The end of a prosthetic thumb needs a soft, grippy skin that can be renewed by hand.

Sizes in mm, from the collar where the skin begins:
- The thumb's stiff core is 20 long. It tapers from 7.5 deep and 8 wide to 5 deep and 7 wide, with rounded corners.
- Two barbs run round the core and stand 1 high. Their steep faces, at 5 and 12, look toward the hand; each slopes away over 4.
- At the collar the thumb is 13.4 wide and 12.6 deep, and the outside should run on flush.
- The thumb may end no more than 30 from the collar, or it misses the fingers in a pinch.
- It pinches with 9 N, on small and wet things too, and must not pull off.
- Sixty a year, plus spares.

Grip on wet things and fitting by hand both point to silicone, which stretches over the barbs and closes behind their steep faces. The cavity copies the core but is 0.25 mm smaller on every side, so the tip stays tight without glue and can be peeled off.

Outside it starts at the collar's section, swells to 15 mm wide and rounds off at 27 mm. That leaves 7 mm of solid rubber beyond the core, where a pinch lands. Over the first barb about 2 mm of wall remains.

Eight cross grooves on the gripping side, 0.9 mm wide and 0.8 mm deep, leave ribs that bend into small edges and let water escape. The tip is pressed in a three-part mould. The rubber's stretch lets it come off the core in spite of the barbs' undercuts.

CAD program (CadQuery, mm):

```python
"""Thumb tip."""

import math
import cadquery as cq

TIPS = {"finger": (37.5, 16, 14), "little": (33.5, 14.5, 13), "thumb": (27, 15, 13)}  # length, width, depth
BARBS, BARB_L, BARB_H, BARB_BACK, TIP_SQUEEZE = (5, 12), 4, 1, 0.2, 0.25  # the tip is stretched over them
TIP_FORM = [(0, 0.89, 0.97), (0.2, 0.92, 0.94), (0.45, 1, 0.97), (0.65, 0.98, 0.89), (0.82, 0.83, 0.72), (0.93, 0.59, 0.5), (0.985, 0.3, 0.26), (1, 0.12, 0.1)]  # shares of these
PEG_ROOT, PEG_END, PEG_SHORT = (5.5, 7, 3), (8, 8, 2), 7  # the tip's core: less than its depth, less than its width, corner
RIBS, RIB_PITCH, RIB_GROOVE = 8, 2.3, 0.9


def even(rows, count):
    """Rows at even steps, on curves that pass through the given ones and never overshoot them."""
    steps = [math.hypot(b[0] - a[0], max(abs(v - u) for u, v in zip(a[1:], b[1:]))) for a, b in zip(rows, rows[1:])]
    rates = [[(v - u) / h for u, v in zip(a, b)] for a, b, h in zip(rows, rows[1:], steps)]
    slopes = [rates[0], *([2 * p * q / (p + q) if p * q > 0 else 0 for p, q in zip(a, b)] for a, b in zip(rates, rates[1:])), rates[-1]]
    out = []
    for i in range(count):
        s, k = i * sum(steps) / (count - 1), 0
        while k < len(steps) - 1 and s > steps[k]:
            s, k = s - steps[k], k + 1
        t, h = s / steps[k], steps[k]
        out.append([(1 + 2 * t) * (1 - t) ** 2 * a + t * (1 - t) ** 2 * h * p + t * t * (3 - 2 * t) * b + t * t * (t - 1) * h * q
                    for a, b, p, q in zip(rows[k], rows[k + 1], slopes[k], slopes[k + 1])])
    return out


def section(count, x, y0, y1, z0, z1, fullness):
    """A full oval across X."""
    points = []
    for k in range(count):
        c, s = math.cos(2 * math.pi * k / count), math.sin(2 * math.pi * k / count)
        r = (abs(c) ** fullness + abs(s) ** fullness) ** (-1 / fullness)
        points.append(cq.Vector(x, (y0 + y1 + (y1 - y0) * r * c) / 2, (z0 + z1 + (z1 - z0) * r * s) / 2))
    return cq.Wire.assembleEdges([cq.Edge.makeSpline(points, periodic=True, parameters=list(range(count + 1)))])


def body(rows, count=14, points=24):
    """A smooth solid along X through rows (x, y0, y1, z0, z1, fullness)."""
    return cq.Workplane(obj=cq.Solid.makeLoft([section(points, *r) for r in even(rows, count)]))


def peg(kind, less=0):
    length, width, depth = TIPS[kind][0] - PEG_SHORT, *TIPS[kind][1:]
    barbs = [station for x in BARBS for station in ((x - BARB_BACK, -less), (x, BARB_H - less), (x + BARB_L, -less))]
    sections = []
    for x, grow in [(0, -less), *barbs, (length, -less)]:
        thinner, narrower, corner = (a + (b - a) * x / length for a, b in zip(PEG_ROOT, PEG_END))
        y, z = (depth - thinner) / 2 + grow, (width - narrower) / 2 + grow
        outline = cq.Wire.makePolygon([cq.Vector(x, -y, -z), cq.Vector(x, y, -z), cq.Vector(x, y, z), cq.Vector(x, -y, z)], close=True)
        sections.append(outline.fillet2D(corner + grow, outline.Vertices()))
    core = cq.Workplane(obj=cq.Solid.makeLoft(sections, True))
    return core.faces(">X").edges().fillet(1.2)


def tip_outside(kind):
    length, width, depth = TIPS[kind]
    rows = [(x * length, -b * depth / 2, b * depth / 2, -a * width / 2, a * width / 2, 2.4) for x, a, b in TIP_FORM]
    fine = even(rows, 120)
    tip = body(rows, count=18)
    for k in range(RIBS):  # grooves between the pad's ribs
        x = length - 3 - k * RIB_PITCH * length / TIPS["finger"][0]
        row = min(fine, key=lambda r: abs(r[0] - x))
        top, side = row[2], row[4]
        groove = (
            cq.Workplane("YZ", origin=(x, 0, 0))
            .moveTo(0.62 * top, -side)
            .threePointArc((top - 0.8, 0), (0.62 * top, side))
            .lineTo(depth, side)
            .lineTo(depth, -side)
            .close()
            .extrude(RIB_GROOVE / 2, both=True)
        )
        tip = tip.cut(groove)
    return tip


kind = "thumb"

result = tip_outside(kind).cut(peg(kind, TIP_SQUEEZE))
```
